Two flat covers, 133 × 346 mm, close the left and right sides of a robot's tool head. Seal them to IP54, with one outline for both; 400 seals a year.

Datum is the cover's lower front corner, u to the rear, v up. Behind the cover lie a bent front sheet (u 0 to 20, rounded at its front edge), a plate at the rear (u 125 to 133), a block below (v 0 to 20) and a plate above (from v 340).

Screws on both sides: (9, 133), (9, 296), (129, 133), (129, 296), (38, 5). The left cover has one more at (109, 5), the right one at (57, 5). At each screw a shim ring of 8 mm diameter holds the cover 1 mm off. Covers come off for service.

With a 1 mm gap, closed-cell foam 1.5 mm thick is squeezed by a third. The opening is u 20 to 125 and v 20 to 340, so the foam covers each land. In front it starts at u 2, because the sheet rounds away there.

One outline serves both covers by carrying all seven screw positions. Each has an 8 mm hole for the shim inside a 16 mm pad, trimmed at the outer edge. The one unused hole in each seal lies over the solid lower block, with foam all round it.

At the rear screws the shim takes the whole 8 mm land. There the joint relies on the shim itself, and that is the place to watch in the spray test.

It is laser cut from self-adhesive sheet and sticks to the cover, so both come off together. Half are cut with the sheet turned over, for the other side.

The part in FreeCAD (millimetres):

```python
"""Cover gasket, in the robot's coordinates: the brief's u is x + 359 and its v is z - 262; y runs through the thickness, from its middle."""

import FreeCAD as App
import Part
from FreeCAD import Vector

SIDES = (-1, 1)  # left and right cover
FOAM_T = 1.5
SHIM_D = 8
HEAD_X = (-359, -226)
HEAD_Z = (262, 608)
HEAD_BACK_T = 8
HEAD_FRONT_T = 2
HEAD_RETURN = 20
COVER_SCREW_AT = {s: [(-230, 395), (-230, 558), (-321, 267), (-250 if s < 0 else -302, 267)] for s in SIDES}
COVER_FRONT_AT = [(HEAD_X[0] + 9, z) for z in (395, 558)]
TOP_PAD_T = 6
MOTOR_BLOCK_TOP = 282


def frame(us, vs, radius):
    """A rectangular face with round corners."""
    (u0, u1), (v0, v1) = us, vs
    centres = [
        (u0 + radius, v0 + radius, 180),
        (u1 - radius, v0 + radius, 270),
        (u1 - radius, v1 - radius, 0),
        (u0 + radius, v1 - radius, 90),
    ]
    arcs = [Part.makeCircle(radius, Vector(u, v, 0), Vector(0, 0, 1), a, a + 90) for u, v, a in centres]
    edges = []
    for i, arc in enumerate(arcs):
        edges += [Part.makeLine(arcs[i - 1].Vertexes[-1].Point, arc.Vertexes[0].Point), arc]
    return Part.Face(Part.Wire(edges))


def disc(radius, u, v):
    """A round face about (u, v)."""
    return Part.Face(Part.Wire(Part.makeCircle(radius, Vector(u, v, 0))))


outer = frame((HEAD_X[0] + HEAD_FRONT_T, HEAD_X[1]), HEAD_Z, 1)
screws_at = sorted({*COVER_FRONT_AT, *COVER_SCREW_AT[-1], *COVER_SCREW_AT[1]})

# The window leaves a round pad of foam about each screw
window = frame((HEAD_X[0] + HEAD_RETURN, HEAD_X[1] - HEAD_BACK_T), (MOTOR_BLOCK_TOP, HEAD_Z[1] - TOP_PAD_T), 3)
window = window.cut([disc(SHIM_D, u, v) for u, v in screws_at]).Faces[0]
holes = [disc(SHIM_D / 2, u, v) for u, v in screws_at]
profile = outer.cut([window] + holes).Faces[0]

# Stand the profile up in XZ and extrude it through the thickness
profile = profile.rotated(Vector(0, 0, 0), Vector(1, 0, 0), 90).translated(Vector(0, -FOAM_T / 2, 0))
gasket = profile.extrude(Vector(0, FOAM_T, 0))

result = gasket
Part.show(result)
```
